Users lay wet gels on a lift-out tray, cut bands on it and carry it away by hand; this is the frame round its glass. Heights are from the deck it rests on, depths from the centre of the imaged field. The glass is 218 x 150 x 3 mm, centred on the field, and must stay clear over 210 x 140 mm. The deck has a sloped locating ridge 4 mm high and 3.7 mm thick at its foot. Its outer foot follows a rounded outline 253 mm wide, from 144.5 mm in front to 94.5 mm behind; along both sides it is left out from 120 mm in front to 80 mm behind. Finger notches 131 mm long lie under both sides, centred 12 mm behind. Two 10 x 3 mm magnets sit at ±20 mm, 126 mm in front, their lower faces 1.5 mm up, and tell sensors which tray it is. There is room for 262 mm of width, 151 mm in front, 100 mm behind (92 mm at the sides) and 14 mm of height. A hand presses with 20 N. Water, 70% ethanol and dilute bleach touch it. 1,500 a year.

Liquid must stay in the tray and the tray must drop into place unaided, which takes a shaped rim and a hollow underside: a moulding in PC-ABS V0, with floor and ledge 2.5 mm thick. Alcohol can craze this plastic where it is stressed, so that is to be tested.

The rim stands 5 mm above the floor. The glass lies flush in a 3 mm rebate, with 1 mm round it for soft silicone, so no groove collects gel. The ledge beneath carries it on about 4 to 5 mm all round and stays 1.5 mm clear of the deck.

Outside, the frame is 260 x 246 mm. Its 3 mm lower walls drop over the ridge with 0.5 mm of play a side, and weight alone holds it. At both sides the rim widens into a handle above the finger notches, hollow underneath to keep the walls even.

The magnets are bonded into sockets from below, out of the liquid. Behind the glass a rule with 5 mm marks is sunk 0.3 mm into the floor.

The model, in build123d:

```python
"""Tray frame. The deck that it rests on is at z = 108, the imaged field's centre at x = 0, y = 192; y grows toward the back."""

from functools import cache
from math import radians, sin
from build123d import *

WALL = 3
DRAFT = 1
TIGHT_R = 0.9
FIELD_Y = 192
DECK_Z = 108
TRAY, TRAY_FLOOR, TRAY_RIM, TRAY_WALL = ((130, 44, 12), (130, 290, 22)), 115, 120, 2.5
TRAY_WELL = ((125.5, 48.5, 8), (125.5, 116, 5), (117.5, 135, 5), (117.5, 252, 5), (125.5, 260, 3), (125.5, 285.5, 17))
TRAY_HOLLOW = ((126.9, 115, 0), (126.9, 259.5, 0), (119.6, 251, 0), (119.6, 135, 0))  # under each handle
TICK, TICK_LENGTHS, TICK_PITCH, TICK_Y = (0.8, 0.3), (3, 5), 5, 269  # the rule behind the pane
PANE, PANE_R, PANE_JOINT, FIELD = (218, 150, 3), 1, 1, (210, 140)
CODE_AT, CODE_MAGNET = (20, 66), (10, 3)  # tell one tray from another


def level(z, x=0, y=0):
    return Plane((x, y, z))


def places(plane, points, lift=0, flip=False):
    """Places on a plane, lifted along its normal, and turned over if flip."""
    return [plane.location * Pos(u, v, lift) * Rot(X=180 * flip) for u, v in points]


def both(*points):
    return [(side * u, v) for side in (1, -1) for u, v in points]


CODE_MAGNETS = places(level(TRAY_FLOOR - TRAY_WALL), both(CODE_AT), flip=True)


def outline(points, half=False, grow=0):
    points = [*points, *((-u, v, r) for u, v, r in points[::-1] if half)]
    with BuildSketch() as sketch:
        Polygon(*(p[:2] for p in points), align=None)
        for u, v, r in points:
            if r:
                fillet(sketch.vertices().sort_by_distance((u, v, 0))[0], r)
        if grow:
            offset(amount=grow, kind=Kind.INTERSECTION)
    return sketch.sketch


def rectangle(size, radius, grow=0, u=0, v=0):
    with BuildSketch() as sketch:
        with Locations((u, v)):
            RectangleRounded(size[0] + 2 * grow, size[1] + 2 * grow, radius)
    return sketch.sketch


def prism(plane, shape, depth, draft=0, way=None):
    """The shape drawn on the plane and extruded; it narrows by draft degrees."""
    with BuildPart() as part:
        with BuildSketch(plane):
            add(shape)
        extrude(amount=depth, taper=draft, dir=way or plane.z_dir)
    return part.part


def rounded(part, axis, radius):
    """The part with the rim of its last face along the axis rounded."""
    with BuildPart() as body:
        add(part)
        fillet(body.faces().sort_by(axis)[-1].edges(), radius)
    return body.part


def pins(spots, d, start, end, draft=0):
    """Cylinders or drafted cones along the axes of places, d across at start."""
    low = d - 2 * abs(end - start) * sin(radians(draft))
    axis = Plane((0, 0, start), z_dir=(0, 0, end - start))
    pin = Solid.make_cone(d / 2, low / 2, abs(end - start), axis) if draft else Solid.make_cylinder(d / 2, abs(end - start), axis)
    return [spot * pin for spot in spots]


def tray_underside():
    with BuildPart() as room:
        add(prism(level(DECK_Z), outline(TRAY_HOLLOW), TRAY_RIM - TRAY_WALL - DECK_Z, 3))
        fillet(room.edges().filter_by_position(Axis.Z, DECK_Z + 1, TRAY_RIM), TIGHT_R)
        mirror(about=Plane.YZ)
        add(rounded(prism(level(DECK_Z), outline(TRAY, True, -WALL), TRAY_FLOOR - TRAY_WALL - DECK_Z, 3), Axis.Z, TRAY_WALL / 2))
    return room.part


def pane_seat():
    plane = level(TRAY_FLOOR, y=FIELD_Y)
    rebate = prism(plane, rectangle(PANE, PANE_R + PANE_JOINT, PANE_JOINT), -PANE[2], DRAFT)
    return [rounded(rebate, -Axis.Z, TIGHT_R), prism(plane, rectangle(FIELD, 2, 0.2), -PANE[2] - TRAY_WALL, DRAFT)]


@cache
def make_tray_frame():
    with BuildPart() as tray:
        add(prism(level(DECK_Z), outline(TRAY, True), TRAY_RIM - DECK_Z, 3))
        fillet(tray.faces().sort_by(Axis.Z)[-1].edges(), 1.2)
        add([rounded(prism(level(TRAY_FLOOR), outline(TRAY_WELL, True), 6, -12), -Axis.Z, TRAY_WALL / 2), tray_underside()], mode=Mode.SUBTRACT)
        add(prism(level(TRAY_FLOOR - 1, y=FIELD_Y), rectangle(PANE, 4, PANE_JOINT + TRAY_WALL), 1 - PANE[2] - TRAY_WALL, DRAFT))
        fillet(tray.edges(Select.NEW), TRAY_WALL / 2)
        add(pins(CODE_MAGNETS, CODE_MAGNET[0] + 3.5, 0, CODE_MAGNET[1], DRAFT))
        add(pane_seat() + pins(CODE_MAGNETS, CODE_MAGNET[0] + 0.2, 0, CODE_MAGNET[1]), mode=Mode.SUBTRACT)
        with BuildSketch(level(TRAY_FLOOR, y=TICK_Y)):
            for step, length in enumerate(TICK_LENGTHS, 1):
                with GridLocations(step * TICK_PITCH, 0, FIELD[0] // (step * TICK_PITCH) + 1, 1):
                    Rectangle(TICK[0], length, align=(Align.CENTER, Align.MIN))
        extrude(amount=-TICK[1], mode=Mode.SUBTRACT)
    return tray.part


result = make_tray_frame()
```
